Keep the four rotors of a show drone from touching anything at their sides, and carry its feet. Coordinates in mm from the craft's centre, z from the floor.

- **Pods:** on the diagonals, 110.3 out; flat tops at z 78.5, R12.4, widening 2° downward. Each has a round recess in its centre, R3.4 and 0.6 deep, where one 2 mm thread-forming screw enters from above.
- **Rotors:** on the pods' axes; tips R67.6 at z 49.
- **Hub:** R38. 2 mm thread-forming screws come up from below at (0, ±41), seat z 68.2.
- **Lamp cup:** R37.4 at blade height.
- **Feet:** four legs under each rotor's outer side, R78 about its axis, at ±24° and ±75° from outward. Leg tops z 50.4, with conical sockets 2.6 deep. 1.7 mm thread-forming screws at ±27.1° and ±78.1°, lug tops z 48.

A landing puts 11 N into each foot. The crate cell is 350 square. Wet grass is normal, and moulded sizes may scatter by 0.7 over the pods' diagonal. 70,000 a year.

A full ring of R78 round each rotor would run into the lamp cup, so I use outward half rings, joined by short bars into one closed outline. The half rings are 3 × 3.2 mm in section; their inner edge leaves 8.9 mm to the blade tips. The whole is 315 mm square.

One injection moulding saves all the joints. PP-GF30 stays stiff on wet grass, where nylon takes up water and softens.

A cap fits over each pod, and its skirt takes side knocks off the single screw. Three arched spokes, 3.6 mm square, run from cap to ring. They are slim enough to bend when the four pods and caps don't quite agree.

Two struts, 8 × 2.8 mm and channelled underneath, tie two of the four outer bars to the hub. They end in hollow tabs, 22 mm wide. Tapered pegs lead each leg to its place, and a boss beside each takes the screw. All of it draws straight up and down.

CAD program (CadQuery, mm):

```python
"""Guard."""

import math
import cadquery as cq

MOTOR_AT = 78  # x and y of each rotor axis
ARM_ANGLES = (-45, 45, 135, 225)
ARM_L = MOTOR_AT * math.sqrt(2)
HUB_R = 38
POD_R = 12.7
POD_TOP = 78.5
BOSS_D, PILOT_D, CLEAR_D, HEAD_ROOM_D = 4.2, 1.6, 2.3, 4.4  # for 2 mm thread-forming screws
CAP_R, CAP_TOP, CAP_SKIRT_Z, CAP_SCREW_Z = 13.6, 81, 77.4, 79.2
LOBE_R, LOBE_Z, LOBE_W, LOBE_H = 78, 52, 3, 3.2
SPOKE_W, SPOKE_H, ROD_EDGE = 3.6, 3.6, 1
SPOKE_ANGLES = (-90, 0, 90)
SPOKE_PATH = [(12, CAP_TOP - SPOKE_H / 2), (28, CAP_TOP - SPOKE_H / 2, 50), (76.4, 63.7, 4), (LOBE_R - 0.5, LOBE_Z - 2)]
BAR_AT = MOTOR_AT + LOBE_R / math.sqrt(2)
BAR_HALF = MOTOR_AT - LOBE_R / math.sqrt(2)
BAR_W, BAR_H = 4.2, 2.8
BLOCK_TOP, BLOCK_W, BLOCK_TOP_W, BLOCK_D, BLOCK_LEAN, BLOCK_WALL = 68.5, 22, 18, 4.6, 3.6, 1.6
BLOCK_RIBS, BLOCK_RIB_T = (-4, 0, 4), 1.2
STRUT_W, STRUT_H, STRUT_ROOT_Z = 8, 2.8, 73.2
CHANNEL_W, CHANNEL_H = 4.8, 1.2  # in each strut's underside
STRUT_SCREW_Y = 41
STRUT_SEAT_Z = 68.2
LEG_ANGLES = (-75, -24, 24, 75)
LEG_TOP = LOBE_Z - LOBE_H / 2
PEG_D, PEG_L, PEG_TAPER = 1.1, 2.4, 9  # a cone under the lobe leads each leg to its place
FOOT_SCREW_ANGLES = [a + math.copysign(3.1, a) for a in LEG_ANGLES]  # beside each leg, from below
FOOT_BOSS_D, FOOT_LUG_Z, FOOT_LUG_T = 3.8, 46.2, 1.8
SMALL_PILOT_D = 1.45


def bent(points):
    """Lines through (x, z) points; a third number rounds that corner."""
    spots = [cq.Vector(p[0], 0, p[1]) for p in points]
    edges, start = [], spots[0]
    for k in range(1, len(points) - 1):
        here, r = spots[k], points[k][2]
        back, on = (spots[k - 1] - here).normalized(), (spots[k + 1] - here).normalized()
        half = back.getAngle(on) / 2
        a, b = here + back * (r / math.tan(half)), here + on * (r / math.tan(half))
        middle = here + (back + on).normalized() * (r / math.sin(half) - r)
        edges += [cq.Edge.makeLine(start, a), cq.Edge.makeThreePointArc(a, middle, b)]
        start = b
    return edges + [cq.Edge.makeLine(start, spots[-1])]


def lean(height, angle):
    return abs(height) * math.tan(math.radians(angle))


def rounded(wide, high, edge=ROD_EDGE):
    """A rectangle with rounded corners."""
    return cq.Sketch().rect(wide, high).vertices().fillet(edge)


def pin(d, root, tip, at=(0, 0), draft=0.5):
    """A boss or a core pin along z, d across at its tip."""
    cone = cq.Solid.makeCone(
        d / 2 + lean(tip - root, draft), d / 2, abs(tip - root), cq.Vector(at[0], at[1], root), cq.Vector(0, 0, tip - root)
    )
    return cq.Workplane(obj=cone)


def around(shape, angles):
    """Copies of a shape turned about z."""
    copies = cq.Workplane()
    for a in angles:
        copies = copies.union(shape.rotate((0, 0, 0), (0, 0, 1), a))
    return copies


def at_pods(shape):
    """A shape drawn about a rotor axis, +x pointing outward, placed on all four."""
    return around(shape.translate((ARM_L, 0, 0)), ARM_ANGLES)


def block_side(inset=0):
    """Side view (y, z) of the block at a strut's end."""
    front, low = BAR_AT + BAR_W / 2 + 0.1 - inset, LOBE_Z - BAR_H / 2 - 0.1 - inset
    top = BLOCK_TOP - inset
    return (
        cq.Workplane("YZ")
        .polyline([(front - BLOCK_D, low), (front, low), (front - BLOCK_LEAN, top), (front - BLOCK_LEAN - BLOCK_D, top)])
        .close()
        .extrude(BLOCK_W, both=True)
    )


def block_face(inset=0):
    """Front view (x, z) of the block at a strut's end."""
    low, top = LOBE_Z - BAR_H / 2 - 0.1 - inset, BLOCK_TOP - inset
    half, top_half = BLOCK_W / 2 - inset, BLOCK_TOP_W / 2 - inset
    return (
        cq.Workplane("XZ")
        .polyline([(-half, low), (half, low), (top_half, top), (-top_half, top)])
        .close()
        .extrude(-2 * BAR_AT)
        .edges("|Y").edges(">Z")
        .fillet(2 - inset)
    )


def guard_spoke():
    """Its drop to the lobe widens by the mould's draft."""
    *arch, drop = bent(SPOKE_PATH)
    length = drop.Length()
    rod = (
        cq.Workplane("YZ", origin=(SPOKE_PATH[0][0], 0, SPOKE_PATH[0][1]))
        .placeSketch(rounded(SPOKE_W, SPOKE_H))
        .sweep(cq.Wire.assembleEdges(arch), transition="transformed")
    )
    foot = rounded(SPOKE_W + 2 * lean(length, 0.7), SPOKE_H).moved(cq.Location(cq.Vector(0, 0, length)))
    leg = (
        cq.Workplane(cq.Plane(drop.startPoint(), (0, 1, 0), drop.endPoint() - drop.startPoint()))
        .placeSketch(rounded(SPOKE_W, SPOKE_H), foot)
        .loft(ruled=True)
    )
    return rod.union(leg)


def guard_strut():
    root = cq.Vector(0, HUB_R + 0.3, STRUT_ROOT_Z)
    run = cq.Vector(0, BAR_AT - BLOCK_LEAN - 0.6, BLOCK_TOP - STRUT_H / 2 - 0.35) - root
    strut = (
        cq.Workplane(cq.Plane(root, (1, 0, 0), run))
        .placeSketch(rounded(STRUT_W, STRUT_H, 0.6))
        .extrude(run.Length)
    )
    channel = (
        cq.Workplane(cq.Plane(root + run * 0.08, (1, 0, 0), run))
        .placeSketch(rounded(CHANNEL_W, 2 * CHANNEL_H, 1.1))
        .extrude(run.Length * 0.85)
        .translate((0, 0, -STRUT_H / 2))
    )
    return strut.cut(channel)


def make_guard():
    cap = (
        cq.Workplane("XZ")
        .polyline([
            (0, CAP_TOP - 0.2),
            (CAP_R - 2.2, CAP_TOP - 0.2),
            (CAP_R - 2, CAP_TOP + 0.05),
            (CAP_R - 0.1, CAP_TOP + 0.05),
            (CAP_R, CAP_SKIRT_Z),
            (0, CAP_SKIRT_Z),
        ])
        .close()
        .revolve(360, (0, 0, 0), (0, 1, 0))
        .edges(">Z").edges(cq.selectors.RadiusNthSelector(-1))
        .fillet(0.6)
    )
    pod = (
        cq.Workplane("XZ")
        .polyline([
            (0, POD_TOP - 0.6),
            (3.25, POD_TOP - 0.6),
            (3.3, POD_TOP),
            (POD_R - 0.15, POD_TOP),
            (POD_R - 0.05, CAP_SKIRT_Z - 1),
            (0, CAP_SKIRT_Z - 1),
        ])
        .close()
        .revolve(360, (0, 0, 0), (0, 1, 0))
    )
    lobe = (
        cq.Workplane("XZ")
        .placeSketch(rounded(LOBE_W, LOBE_H, ROD_EDGE - 0.2).moved(cq.Location(cq.Vector(LOBE_R, LOBE_Z, 0))))
        .revolve(180, (0, 0, 0), (0, 1, 0))
        .rotate((0, 0, 0), (0, 0, 1), -90)
    )
    bar = (
        cq.Workplane("XY")
        .box(2 * BAR_HALF, BAR_W, BAR_H)
        .edges("|X")
        .fillet(0.6)
        .translate((0, BAR_AT, LOBE_Z))
    )
    block = block_side().intersect(block_face())
    ribs = (
        cq.Workplane("XY", origin=(0, BAR_AT, BLOCK_TOP))
        .pushPoints([(x, 0) for x in BLOCK_RIBS])
        .rect(BLOCK_RIB_T, 2 * BAR_AT)
        .extrude(LOBE_Z - BAR_H - BLOCK_TOP, taper=0.5)
    )
    hollow = block_side(BLOCK_WALL).intersect(block_face(BLOCK_WALL)).cut(ribs)
    strut = guard_strut().union(pin(BOSS_D, STRUT_ROOT_Z - 0.6, STRUT_SEAT_Z, (0, STRUT_SCREW_Y)))
    strut_pilot = pin(PILOT_D, STRUT_SEAT_Z - 1, STRUT_SEAT_Z + 5, (0, STRUT_SCREW_Y))
    guard = (
        at_pods(around(guard_spoke(), SPOKE_ANGLES).union(cap).union(lobe))
        .union(around(bar, (0, 90, 180, 270)))
        .union(around(block, (0, 180)))
        .cut(around(hollow, (0, 180)))
        .union(around(strut, (0, 180)))
        .cut(around(strut_pilot, (0, 180)))
        .cut(at_pods(pod))
        .cut(at_pods(pin(HEAD_ROOM_D, CAP_TOP + 1, CAP_SCREW_Z)))
        .cut(at_pods(pin(CLEAR_D, CAP_TOP, CAP_SKIRT_Z)))
    )
    # A peg and a screw boss for each leg
    seat = FOOT_LUG_Z + FOOT_LUG_T
    peg = pin(PEG_D, LEG_TOP + 0.3, LEG_TOP - PEG_L, (LOBE_R, 0), PEG_TAPER)
    boss = pin(FOOT_BOSS_D, LOBE_Z, seat, (LOBE_R, 0))
    pilot = pin(SMALL_PILOT_D, seat - 1, seat + 4.7, (LOBE_R, 0))
    return (
        guard
        .union(at_pods(around(peg, LEG_ANGLES)))
        .union(at_pods(around(boss, FOOT_SCREW_ANGLES)))
        .cut(at_pods(around(pilot, FOOT_SCREW_ANGLES)))
    )


result = make_guard()
```
